Wires pass through the middle of a robot joint whose hollow motor shaft spins at up to 2,020 rpm. They need a sleeve that turns only with the joint's output, with at least 9 mm of clear bore. Measure from the shoulder on which it stands in the output flange, where a Ø11.97 bore grips it for 10 mm. The motor shaft's bore around it is Ø14. A 12 × 16 × 3 lip seal in that shaft runs on the sleeve at 12 to 16 mm and holds the gear's grease back. The sleeve is pushed through it far end first, against the lip. At the far end, a Ø12.1 plain bush sits in a plate whose top is at 156.9 mm. An edge grommet must go on beyond it, 1.2 mm clear of the plate. A magnet ring with a Ø12 H7 bore is locked by an M2 set screw at 151.9 mm and must not slip round. 6,000 a year.

Seal, bush and magnet ring all want the same true Ø12, so the sleeve is one plain diameter, turned and ground from 304 tube. The seal's lip rubs at π × 12 mm × 2,020 ÷ 60 = 1.3 m/s, which calls for a ground surface that doesn't rust.

A 1 mm wall gives a 10 mm bore for the wires and leaves 1 mm all round to the spinning shaft. The length is 159.3 mm: 2.4 mm past the plate, half for the grommet's grip and half for its gap.

A flat 0.3 mm deep and 4 mm long at 151.9 mm takes the set screw and clocks the magnet ring, with 0.7 mm of wall left under it. Both ends have 0.3 mm chamfers inside and out, for the press fit and for the wires. They narrow the end only to Ø11.4, while the seal's lip wants about Ø10 to slide on unhurt, and with a 10 mm bore that would leave a knife edge. The square end of the flat could cut the lip too. So the sleeve goes through the seal under a greased fitting cap, 0.3 mm thick, with a nose that tapers to Ø10. The cap covers the last 12 mm, which takes it 2.6 mm past the flat, and has 0.7 mm all round in the shaft's bore. It is pulled off at the far end before the magnet ring goes on, and used again for the next sleeve.

The model, in CadQuery:

```python
"""Large wire axle."""

import cadquery as cq

DISC_PROUD = 1
disc = 8
nose = 82.3  # the barrel's end, below the origin
gap = 7  # from the nose to the next link
dish = 3
deck = 37  # outer face of the motor's rear wall

AXLE = 6
AXLE_BORE = 5
AXLE_EDGE = 0.3
BOARD_LEVEL = 12
BOARD_THICKNESS = 1.6
BOARD_TOP = BOARD_LEVEL + BOARD_THICKNESS
MAGNET_LEVEL = 18.5
MAGNET_WIDTH = 2.6
MAGNET_HUB = 3
AXLE_FLAT = 0.3
AXLE_FLAT_LENGTH = 4
STANDOFF = 12
PLATE_LEVEL, PLATE_THICKNESS = BOARD_TOP + STANDOFF, 2
PLATE_TOP = PLATE_LEVEL + PLATE_THICKNESS
GROMMET_GRIP = 1.2
GROMMET_GAP = 1.2

output = -nose - gap
ledge = DISC_PROUD - disc
axle_foot = output + ledge + dish + 1

MAGNET_SCREW_LEVEL = MAGNET_LEVEL + MAGNET_WIDTH + MAGNET_HUB / 2

length = deck + PLATE_TOP + GROMMET_GAP + GROMMET_GRIP - axle_foot
mouth = AXLE_BORE + AXLE_EDGE

axle = (
    cq.Workplane("XZ")
    .polyline([(AXLE_BORE, AXLE_EDGE), (mouth, 0), (AXLE - AXLE_EDGE, 0), (AXLE, AXLE_EDGE),
               (AXLE, length - AXLE_EDGE), (AXLE - AXLE_EDGE, length),
               (mouth, length), (AXLE_BORE, length - AXLE_EDGE)])
    .close()
    .revolve(360, (0, 0), (0, 1))
)

# a fitting cap covers the flat and the far end on their way through the seal
axle_flat = (
    cq.Workplane("YZ", origin=(AXLE_FLAT - AXLE, 0, deck + MAGNET_SCREW_LEVEL - axle_foot))
    .rect(2 * AXLE, AXLE_FLAT_LENGTH)
    .extrude(-1)
)

result = axle.cut(axle_flat)
```
